In a switchgear truck's racking gear, two 16 mm guide rods lie level, 46 mm to each side of the lead screw's axis, and this part joins their free ends, each tapped M8. It is also the end stop: the nut's flat face, a ring of 22 to 54 mm diameter on that axis, runs against it with up to 9 kN when the crank is forced. It must also take an M6 earth lug 30 to the right of the axis, an M6 cable post 16 to the left, and the plunger of a position switch 82 to the right and 5 above, while a loose earth cable runs past 72 to the left and the truck's pan 28 above; 1,500 are needed a year, for dry indoor use.

The part is a beam between two rods with a push in the middle, so a flat bar will do. I cut it from 12 mm S235 plate by laser, 150 x 36 mm, then drill, tap, tumble and zinc-plate it.

As the bar bows, the nut's ring bears on it to both sides of the axis and not in the middle, so the worst section is at the M6 hole 16 off centre. There, at most 4,500 N × 30 mm = 135 N m acts on (36 − 6) × 12² / 6 = 720 mm³, which gives 188 MPa; S235 yields at 235.

The outline is lopsided on purpose. On the right it runs to 92, so that the switch plunger lands 10 mm inside the edge. On the left it stops at 58, which lets the earth cable pass. The rod holes are 9 mm for M8 screws. Both M6 threads go right through the plate, so they need no blind tapping.

CAD program (build123d, mm):

```python
"""Rod yoke. Stops the nut in service position, with 9 kN when the crank is forced to 25 N m.

Drawn lying flat: the lead screw's axis is at x = y = 0; x runs to the right, y up and z toward the nut.
"""

from math import acos, sin, tan
from build123d import *

FRONT = (1, 0, 0)
RIGHT = (0, 1, 0)
UP = (0, 0, 1)
CLEAR = {3: 3.4, 4: 4.5, 5: 5.5, 6: 6.6, 8: 9, 10: 11, 12: 13.5}  # ISO 273, medium
RACK_TRAVEL = 200
GUIDE_X = (238, 278)
GUIDE_Y = 46
NUT_FLANGE = 9
YOKE_X, YOKE_T, YOKE_LUG_Y, YOKE_POST_Y = GUIDE_X[0] - NUT_FLANGE - RACK_TRAVEL, 12, 30, -16
SWITCH_TIP = 15
SWITCH_PUSH = 3
SERVICE_SWITCH = (YOKE_X + RACK_TRAVEL + SWITCH_TIP - SWITCH_PUSH, 82)


def at(point, way=UP, across=None):
    """A place with the piece's z along way and its x along across."""
    return Location(Plane(point, across or (RIGHT if way[0] else FRONT), way))


def outline(corners):
    """A face through corners (u, v) or (u, v, radius)."""
    if sum(a[0] * b[1] - a[1] * b[0] for a, b in zip(corners, corners[1:] + corners[:1])) < 0:
        corners = corners[::-1]
    points, runs, edges = [Vector(*c[:2]) for c in corners], [], []
    for k, (corner, here) in enumerate(zip(corners, points)):
        if len(corner) == 2:
            runs.append([here])
            continue
        back, on = (points[k - 1] - here).normalized(), (points[(k + 1) % len(points)] - here).normalized()
        half, r = acos(back.dot(on)) / 2, corner[2]
        runs.append([here + back * (r / tan(half)), here + (back + on).normalized() * (r / sin(half) - r), here + on * (r / tan(half))])
    for run, following in zip(runs, runs[1:] + runs[:1]):
        if len(run) == 3:
            edges.append(Edge.make_three_point_arc(*run))
        if (following[0] - run[-1]).length > 1e-6:
            edges.append(Edge.make_line(run[-1], following[0]))
    return Face(Wire(edges))


def bosses(d, length, way, points, mode=Mode.ADD):
    with Locations(*[at(point, way) for point in points]):
        Cylinder(d / 2, length, align=(Align.CENTER, Align.CENTER, Align.MIN), mode=mode)


def holes(d, depth, way, points):
    bosses(d, depth, way, points, Mode.SUBTRACT)


def through(d, way, points, reach=300):
    """Holes that run both ways from their points."""
    holes(d, 2 * reach, way, [Vector(point) - Vector(way) * reach for point in points])


def rounded(us, vs, radius):
    return outline([(us[0], vs[0], radius), (us[1], vs[0], radius), (us[1], vs[1], radius), (us[0], vs[1], radius)])


def both(half):
    return -half, half


with BuildPart() as yoke:
    extrude(rounded((-GUIDE_Y - YOKE_T, SERVICE_SWITCH[1] + 10), both(18), 4), YOKE_T)
    through(6, UP, [(y, 0, 0) for y in (YOKE_LUG_Y, YOKE_POST_Y)])
    through(CLEAR[8], UP, [(y, 0, 0) for y in both(GUIDE_Y)])

result = yoke.part
```
